At the rear of a servo motor, one ring centres the encoder's carrier on the housing and gives a separate rear cap its joint. Distances are from the motor's mounting face, angles from the right-hand flat seen from the rear.

- Housing: flat face at 165 mm, with a 134 mm register open down to 160.5 mm. Its octagonal rim is 160 mm across flats, corners at 22.5° and every 45°.
- Carrier: 150 mm flange from 171 to 176 mm, with a 127.96 mm skirt reaching down to 167.2 mm. Four M4 screws pass through on a 142 mm circle at 0° and every 90°.
- Cap: gasket face at 176 mm; on a 160 mm circle, M6 threads at 67.5°, 202.5° and 337.5°, M5 threads at 112.5° and 292.5°.
- Leads: three passages for 11.3 mm grommets, at 76 mm radius, at 22.5°, 157.5° and 247.5°.
- Centring play at most 0.05 mm at each joint.
- 5,000 a year.

Two registers, five threads and three lead holes all run along one axis, so a two-part die can form the ring, and turning makes the fits. I choose A380.

The foot has a 133.96 mm pilot, 4 mm long, and the bore is 128 mm. That gives 0.04 mm of play at each joint and leaves a 3 mm wall in the pilot. The carrier drops into a recess 150.6 mm wide and 5 mm deep, so its flange ends level with the cap's face; 6 mm of metal remains under it.

Outside, the ring continues the octagon. The gasket land is 3.5 mm wide along the flats, and the cap's threads sit in the corners, where there is room for bosses 10.5 mm across. The threads run right through, which makes them easy to tap. The lead holes are left as cast, since they only take soft grommets.

The model, in FreeCAD:

```python
"""Rim ring."""

import math
import FreeCAD as App
import Part
from FreeCAD import Vector

STOCK = 0.8  # on faces that are machined
BORE_STOCK = 0.5
DRAFT = 1
POCKET_DRAFT = 2
LEAD_IN = 0.5
CORNER_R = 3  # the octagon's long edges
REAR_Z = 165
RIM_Z = 176
CORNER_PCD = 160  # the cap's screws
RIM_AF = 160
RIM_LAND = 3.5
RIM_BOSS = 10.5
RIM_BLEND = 1.5
RIM_HOLE = 6.6
RIM_HOLE_DEPTH = 2  # below it each is tapped M6 for the cap
RIM_HOLE_ANGLES = [67.5, 202.5, 337.5]
RIM_TAP_ANGLES = [112.5, 292.5]  # M5
LEAD_POCKET = 11.5
LEAD_POCKET_R = 76
LEAD_POCKET_ANGLES = [22.5, 157.5, 247.5]
RING_SEAT_D = 150.6
RING_BORE = 128
RING_PILOT_D = 134
RING_PILOT_Z = 161
CARRIER_Z = 171
CARRIER_PCD = 142
CARRIER_ANGLES = [0, 90, 180, 270]
CLEAR = {3: 3.4, 4: 4.5, 5: 5.5, 6: 6.6}


def polar(r, angle):
    return Vector(r * math.cos(math.radians(angle)), r * math.sin(math.radians(angle)), 0)


def on_circle(diameter, angles):
    return [polar(diameter / 2, a) for a in angles]


def outline(corners, z):
    """A closed wire at z: each corner is a chain of three-point arcs, and straight flats join the corners."""
    edges = []
    for i, corner in enumerate(corners):
        edges += [Part.Arc(*points).toShape() for points in corner]
        following = corners[(i + 1) % len(corners)]
        edges.append(Part.LineSegment(corner[-1][2], following[0][0]).toShape())
    wire = Part.Wire(edges)
    wire.translate(Vector(0, 0, z))
    return wire


def octagon(across, z, inset=0, radius=CORNER_R):
    """The octagon with rounded corners, drawn in by inset."""
    corners = []
    for k in range(8):
        a = 22.5 + 45 * k
        centre = polar((across / 2 - radius) / math.cos(math.pi / 8), a)
        corners.append([[centre + polar(radius - inset, a + turn) for turn in (-22.5, 0, 22.5)]])
    return outline(corners, z)


def rim_pocket(z, inset=0):
    """The octagon inside the rim's land, less the bosses in its corners, drawn in by inset."""
    flat = RIM_AF / 2 - RIM_LAND
    blend = RIM_BLEND - inset
    corners = []
    for k in range(8):
        a = 22.5 + 45 * k
        if a in LEAD_POCKET_ANGLES:
            centre, radius = polar(LEAD_POCKET_R, a), LEAD_POCKET / 2 + 2
        else:
            centre, radius = polar(CORNER_PCD / 2, a), RIM_BOSS / 2
        blends = []
        for side in (-1, 1):
            normal = polar(1, a + side * 22.5)
            along = polar(1, a - side * 67.5)  # on the flat, towards the corner
            off = flat - RIM_BLEND - centre.dot(normal)
            reach = math.sqrt((radius + RIM_BLEND) ** 2 - off ** 2)
            middle = normal * (flat - RIM_BLEND) + along * (centre.dot(along) - reach)
            to_boss = (centre - middle).normalize()
            halfway = (normal + to_boss).normalize()
            blends.append([middle + d * blend for d in (normal, halfway, to_boss)])
        first, last = blends
        corners.append([first, [first[2], centre - polar(radius + inset, a), last[2]], last[::-1]])
    return outline(corners, z)


def boss(at, diameter, z0, z1, angle=POCKET_DRAFT):
    """A drafted boss or core pin that has this diameter at z0."""
    height = abs(z1 - z0)
    far_r = diameter / 2 - height * math.tan(math.radians(angle))
    return Part.makeCone(diameter / 2, far_r, height, at + Vector(0, 0, z0), Vector(0, 0, 1 if z1 > z0 else -1))


def turned(points):
    """The solid of a profile of (r, z) about z."""
    profile = [Vector(r, 0, z) for r, z in points]
    face = Part.Face(Part.makePolygon(profile + profile[:1]))
    return face.revolve(Vector(0, 0, 0), Vector(0, 0, 1), 360)


def holes(places, diameter, z0, z1):
    return [Part.makeCylinder(diameter / 2, abs(z1 - z0), p + Vector(0, 0, min(z0, z1))) for p in places]


def rim_ring_casting():
    foot_z, top_z, floor_z = REAR_Z - STOCK, RIM_Z + STOCK, CARRIER_Z + BORE_STOCK
    pockets = [polar(LEAD_POCKET_R, a) for a in LEAD_POCKET_ANGLES]
    body_inset = (top_z - foot_z) * math.tan(math.radians(DRAFT))
    pocket_inset = (top_z - floor_z) * math.tan(math.radians(POCKET_DRAFT))
    casting = Part.makeLoft([octagon(RIM_AF + 0.4, foot_z), octagon(RIM_AF + 0.4, top_z, body_inset)], True, True)
    casting = casting.cut(Part.makeLoft([rim_pocket(floor_z, pocket_inset), rim_pocket(top_z)], True, True))
    centre = Vector(0, 0, 0)
    casting = casting.cut(boss(centre, RING_SEAT_D - 2 * BORE_STOCK, top_z, floor_z))
    casting = casting.fuse(boss(centre, RING_PILOT_D + 2 * STOCK, foot_z, RING_PILOT_Z - STOCK)).removeSplitter()
    casting = casting.cut(boss(centre, RING_BORE - 2 * BORE_STOCK, floor_z, RING_PILOT_Z - STOCK))
    cores = [boss(p, LEAD_POCKET, top_z, foot_z, 1.5) for p in pockets]
    cores += [boss(p, 4.6, top_z, foot_z, DRAFT) for p in on_circle(CORNER_PCD, RIM_HOLE_ANGLES)]
    cores += [boss(p, 3.8, top_z, foot_z, DRAFT) for p in on_circle(CORNER_PCD, RIM_TAP_ANGLES)]
    return casting.cut(cores)


RING_PILOT_R = RING_PILOT_D / 2 - 0.02
RING_PILOT = [(RING_PILOT_R - LEAD_IN, RING_PILOT_Z), (RING_PILOT_R, RING_PILOT_Z + LEAD_IN), (RING_PILOT_R, REAR_Z)]
RING_SEAT = [(RING_SEAT_D / 2, RIM_Z), (RING_SEAT_D / 2, CARRIER_Z), (RING_BORE / 2 + LEAD_IN, CARRIER_Z), (RING_BORE / 2, CARRIER_Z - LEAD_IN)]

rim = rim_ring_casting()
rim = rim.cut(Part.makeBox(2 * RIM_AF, 2 * RIM_AF, 10, Vector(-RIM_AF, -RIM_AF, RIM_Z)))
rim = rim.cut(turned([(0, RING_PILOT_Z - 2), (RIM_AF, RING_PILOT_Z - 2), (RIM_AF, REAR_Z), *RING_PILOT[::-1], (RING_BORE / 2, RING_PILOT_Z), *RING_SEAT[::-1], (0, RIM_Z)]))
# the cap's five threads, and the carrier's screw holes
rim = rim.cut(holes(on_circle(CORNER_PCD, RIM_HOLE_ANGLES), RIM_HOLE, RIM_Z - RIM_HOLE_DEPTH, RIM_Z))
rim = rim.cut(holes(on_circle(CORNER_PCD, RIM_HOLE_ANGLES), 6, REAR_Z, RIM_Z))
rim = rim.cut(holes(on_circle(CORNER_PCD, RIM_TAP_ANGLES), 5, REAR_Z, RIM_Z))
rim = rim.cut(holes(on_circle(CARRIER_PCD, CARRIER_ANGLES), CLEAR[4], REAR_Z, CARRIER_Z))

result = rim.removeSplitter()
Part.show(result)
```
